Design a stiffener for the corner between a gantry beam and its foot. The beam is 203 mm wide and 305 mm high. Under each end lies a plate 400 mm wide, 500 mm long and 16 mm thick, bolted to the column's head. The plate sticks out 98 mm from the beam's inner wall, and its bolts sit 63 mm out. The rib stands 20 mm from the plate's inboard end.

The bridge's drive passes over this spot. Measured from the beam's underside and inner wall, a pinion of 133 mm outside diameter turns with its axis 178 mm up, its teeth centred 27 mm out. From 56 mm outward, a hanger plate comes down to 75 mm. Nothing may touch. A hard sideways stop can pull the two inner bolts with 5 kN together. Four per robot.

The passing pinion decides the height. Its teeth come down to 178 − 67 = 111 mm above the beam's underside, so a rib 100 mm high clears them by 11 mm. It slopes from there to 8 mm at its toe. Where the hanger begins, 56 mm out, the rib is 47 mm high and leaves 28 mm.

It reaches 92 mm along the plate, past the bolts at 63 mm, and leaves 6 mm for the weld round the toe. If the rib took half of the 5 kN, 2.5 kN at 63 mm would be 0.16 kN·m, or about 9 MPa in a root of 90 x 12.7 mm, which is what the cut corner leaves on the beam's wall. The low height therefore costs nothing that matters.

I laser-cut it from 12.7 mm S235 and weld it on. The inner corner is cut back 10 mm for the weld between beam and plate, and tip and toe end in 8 mm flats.

The part in build123d (millimetres):

```python
"""Inner beam rib."""

from build123d import *

T13 = 12.7
SNIPE = 10  # a gusset's corner is cut back to clear the weld under it
INNER_BEAM_RIB = (92, 100, 8, 8)


def gusset(size, thickness, *holes):
    """Its corner is the origin: it reaches out along x and stands along y."""
    reach, height, toe, tip = size
    with BuildPart() as plate:
        with BuildSketch():
            Polygon((SNIPE, 0), (reach, 0), (reach, toe), (tip, height), (0, height), (0, SNIPE), align=None)
            for x, y, d in holes:
                with Locations((x, y)):
                    Circle(d / 2, mode=Mode.SUBTRACT)
        extrude(amount=thickness / 2, both=True)
    return plate.part


result = gusset(INNER_BEAM_RIB, T13)
```
